The tip of each fork on a driverless pallet truck needs a wall round its front and sides. It pushes into pallets at up to 0.3 m/s with a 450 kg truck behind it, and sometimes hits a block.

Heights are from the floor, lengths from the end of the fork's straight part.

- The fork's side walls end at 0. They are 220 mm apart outside, 6 mm thick, with their lower edge at 30 mm.
- A flat top plate covers the nose. Its underside is at 79 mm, and it tapers from 220 mm wide to 110 mm over 160 mm.
- Two skids inside meet the front wall 20 to 26 mm either side of the middle. Their lower edges are 38 mm high there, and nothing may hang below them.
- A sensor with an M12 × 1 barrel looks forward through the middle, 58 mm high, held without play.
- 300 a year.

One strip can form all three walls, so the nose has no welded corners where it strikes. It is laser-cut from 6 mm S235, the thickness of the fork walls it is welded to, and folded twice by 71° with an 8 mm inside radius. The rounded corners slide off a pallet block.

The strip is 49 mm high and fills the space from 30 mm up to the top plate. Its lower edge starts to rise 10 mm from the root and is 8 mm higher at the tip. That brings it to 38 mm, level with the skids.

The ends are cut square and start about 2 mm beyond the root line, so they just touch the fork's walls and leave a groove for the weld.

The sensor's thread goes straight into the 6 mm front wall, which gives six turns. A thin M12 × 1 nut, tightened against the wall from behind, takes up the thread's play; it is 18 mm across flats and has 40 mm between the skids. The wall is tapped after welding, so heat can't distort its thread.

CAD program (OpenSCAD, mm):

```openscad
// Nose band. Its origin is the nose's root, on the floor. The lower edge rises toward the tip.

$fn = 96;

FORK_W = 220;
FORK_H = 55;
FORK_TOP = 85;
FORK_T = 6;
FORK_R = 8;  // inside radius of the folded edges
NOSE = 160;
TIP_W = 110;
TIP_RISE = 8;
FORK_LOW = FORK_TOP - FORK_H;
TIP_SENSOR_Z = 58;
eps = 0.01;

lean = atan((FORK_W - TIP_W) / 2 / NOSE);  // angle of the side walls
start = FORK_T * tan(lean);  // its square ends just touch the fork's walls

// Points of an arc from angle a0 to a1.
function arc(x, y, r, a0, a1, steps = 24) =
    [for (i = [0:steps]) let (a = a0 + (a1 - a0) * i / steps) [x + r * cos(a), y + r * sin(a)]];

// One face of the bent sheet, from right to left, at a depth below its outside.
function face(depth) =
    let (
        bend = FORK_R + FORK_T,
        x = TIP_W / 2 - bend * tan((90 - lean) / 2),
        y = NOSE - bend,
        end_x = FORK_W / 2 - start * sin(lean) - depth * cos(lean),
        end_y = start * cos(lean) - depth * sin(lean)
    )
    concat(
        [[end_x, end_y]],
        arc(x, y, bend - depth, lean, 90),
        arc(-x, y, bend - depth, 90, 180 - lean),
        [[-end_x, end_y]]
    );

module folded() {
    near = face(0);
    far = face(FORK_T);
    polygon(concat(near, [for (i = [len(far) - 1:-1:0]) far[i]]));
}

// Cuts the rising lower edge of the right side.
module rise() {
    translate([FORK_W / 2, 0, FORK_LOW])
        rotate([90, 0, 90 + lean])
            linear_extrude(TIP_W + 20, center = true)
                polygon([
                    [10, 0], [10, -eps], [NOSE + 20, -eps],
                    [NOSE + 20, TIP_RISE], [NOSE - 15, TIP_RISE]
                ]);
}

difference() {
    translate([0, 0, FORK_LOW])
        linear_extrude(FORK_H - FORK_T)
            folded();

    for (side = [0, 1])
        mirror([side, 0, 0])
            rise();

    translate([-TIP_W / 4, NOSE - FORK_T - eps, FORK_LOW - eps])
        cube([TIP_W / 2, FORK_T + 2 * eps, TIP_RISE + eps]);

    // M12 x 1
    translate([0, NOSE + eps, TIP_SENSOR_Z])
        rotate([90, 0, 0])
            cylinder(d = 12, h = FORK_T + 2 * eps);
}
```
